Design the hub that joins a soft silicone tyre to a gearmotor's shaft on a light racing robot; it turns at up to 4,000 rpm. The shaft is a 3 mm D, 2.5 mm over the flat, and ends 17.3 mm from the gearbox face, with the flat on its last 12 mm. Between 3 and 18 mm from that face the space is free. The tyre is a sleeve with a 31.4 mm bore, 8.6 mm wide at its foot and 7.8 mm at its tread, 39 mm outside; its tread must stay unbroken, and it can be stretched on last. The wheel carries 14 N and passes 34 mN m at stall. Pupils must be able to remove it with hand tools. Yearly need: 800.

Bore and tyre seat must run true to each other at 4,000 rpm, so the hub is turned from 6061 bar with both cut in one chucking.

The tyre's bed is 32 mm, which stretches the 31.4 mm bore slightly. Two flanges of 35.8 mm stand 7.8 mm apart and squeeze the 8.6 mm foot by 0.8 mm. They end 1.6 mm below the moulded tread, so the metal stays off the floor.

A radial M4 set screw presses on the shaft's flat and carries the torque. Its hole opens in the tyre's bed, so the tread needs no hole; the tyre must come off to reach it. The web round the bore is 6 mm thick, leaving 1 mm on each side of the thread.

The inner face is recessed 29 mm wide and 3 mm deep, and six 6 mm holes pierce the web on a 22.5 mm circle, with the screw between two of them. Recess and holes save about 8 g a hub.

The part in CadQuery (millimetres):

```python
"""Wheel hub. z = 0 is the recessed inner face; the set screw lies along +x."""

import cadquery as cq

TYRE_W = 7.8
HUB_D, HUB_W, HUB_EDGE = 35.8, 9, 0.2
SEAT_D = 32  # the tyre's bed between two flanges
FLANGE_W = (HUB_W - TYRE_W) / 2
RECESS_D, RECESS_DEPTH, RECESS_EDGE = 29, 3, 0.5
BORE_D, BORE_LEAD = 3, 0.3
LIGHT_HOLES, LIGHT_D, LIGHT_PCD = 6, 6, 22.5
SET_D = 4
SET_CORE = 3.3
SET_Z = (RECESS_DEPTH + HUB_W) / 2
SET_TAP_DEPTH = SEAT_D / 2
SET_DRILL_DEPTH = SET_TAP_DEPTH + 1.1

rim, seat, recess, bore, e = HUB_D / 2, SEAT_D / 2, RECESS_D / 2, BORE_D / 2, HUB_EDGE
hub = (
    cq.Workplane("XZ")
    .polyline([
        (bore + BORE_LEAD, RECESS_DEPTH), (recess, RECESS_DEPTH), (recess, RECESS_EDGE), (recess + RECESS_EDGE, 0), (rim - e, 0), (rim, e),
        (rim, FLANGE_W), (seat, FLANGE_W), (seat, HUB_W - FLANGE_W), (rim, HUB_W - FLANGE_W), (rim, HUB_W - e), (rim - e, HUB_W),
        (bore + BORE_LEAD, HUB_W), (bore, HUB_W - BORE_LEAD), (bore, RECESS_DEPTH + BORE_LEAD),
    ])
    .close()
    .revolve(360, (0, 0, 0), (0, 1, 0))
    .faces(">Z")
    .workplane(origin=(0, 0, HUB_W))
    .polarArray(LIGHT_PCD / 2, 180 / LIGHT_HOLES, 360, LIGHT_HOLES)
    .cskHole(LIGHT_D, LIGHT_D + 2 * e, 90)
)

set_plane = cq.Workplane("YZ", origin=(seat, 0, SET_Z))
hub = hub.cut(set_plane.circle(SET_D / 2).extrude(-SET_TAP_DEPTH))
hub = hub.cut(set_plane.circle(SET_CORE / 2).extrude(-SET_DRILL_DEPTH))

result = hub
```
